Each motor of a small toy quadcopter is pushed up into a plastic cup, and the cup's open lower end needs closing. The part must also steady the motor's foot, which the cup grips only further up.

Measured from the cup's lower face: the cup is 9.7 mm across outside, and its bore is about 7.4 mm at the mouth. The motor, 7 mm in diameter, ends 2.2 mm up. Its end has a recess 6 mm across and 0.4 mm deep, from which two 0.7 mm leads come out and leave toward one side of the cup, through a notch in its wall about 3 mm wide and 3 mm high. Two slots, 3 mm wide and 13.5 mm high, also run up the wall from its lower face, a quarter turn to either side of the notch, and let the cup spring. On two of the four motors the floor is only 3.4 mm below the cup, so this part may be the first hard point to land. It goes in by hand, and has to come out again for a new motor. 800,000 a year.

Something that is pressed in by hand, pulled out again and landed on should be soft, so I mould it in TPE.

A 7.7 mm collar goes into the 7.4 mm bore and holds by its own squeeze, without glue or a screw. It is 2.2 mm high and so reaches the motor's rim. From there a spigot, 6 mm across and slightly tapered, rises 0.4 mm into the recess and centres the can.

The collar is hollow, with a 4.6 mm bore for the leads to turn in, and a 3.2 mm gap on one side lets the pair out. Below, a 0.9 mm disc as wide as the cup covers the end and stops the collar at its depth. That leaves 2.5 mm to the floor. Its lower edge is rounded by 0.6 mm.

The part in build123d (millimetres):

```python
"""Motor cap. Closes a cup from below and centres the motor's lower end by a spigot; the gap in its collar passes the leads."""

from build123d import *

PLAY = 0.1
LEAD_IN = 0.3
ARM_W = 5.3
ARM_WALL = 1.05
CHANNEL_W = ARM_W - 2 * ARM_WALL
CUP_D = 9.7
CUP_SEAT = 18.2
CAP_T, CAP_EDGE_R, CAP_PLUG_D, CAP_BORE = 0.9, 0.6, 7.7, 4.6
MOTOR_L = 16
MOTOR_RECESS_D, MOTOR_RECESS = 6, 0.4
ON_FLOOR = (Align.CENTER, Align.CENTER, Align.MIN)
HANGING = (Align.CENTER, Align.CENTER, Align.MAX)


def turned(profile):
    """An (r, z) profile turned about z."""
    with BuildPart() as part:
        with BuildSketch(Plane.XZ):
            Polygon(*profile, align=None)
        revolve(axis=Axis.Z)
    return part.part


r, spigot, height = CAP_PLUG_D / 2, MOTOR_RECESS_D / 2, CUP_SEAT - MOTOR_L
with BuildPart() as cap:
    Cylinder(CUP_D / 2, CAP_T, align=HANGING)
    fillet(cap.edges().group_by(Axis.Z)[0], CAP_EDGE_R)
    add(turned([(CAP_BORE / 2, 0), (r, 0), (r, height - LEAD_IN), (r - LEAD_IN / 2, height), (spigot, height),
                (spigot - PLAY, height + MOTOR_RECESS), (CAP_BORE / 2, height + MOTOR_RECESS)]))
    with Locations((-r, 0)):
        Box(CAP_PLUG_D, CHANNEL_W, height + MOTOR_RECESS, align=ON_FLOOR, mode=Mode.SUBTRACT)

result = cap.part
```
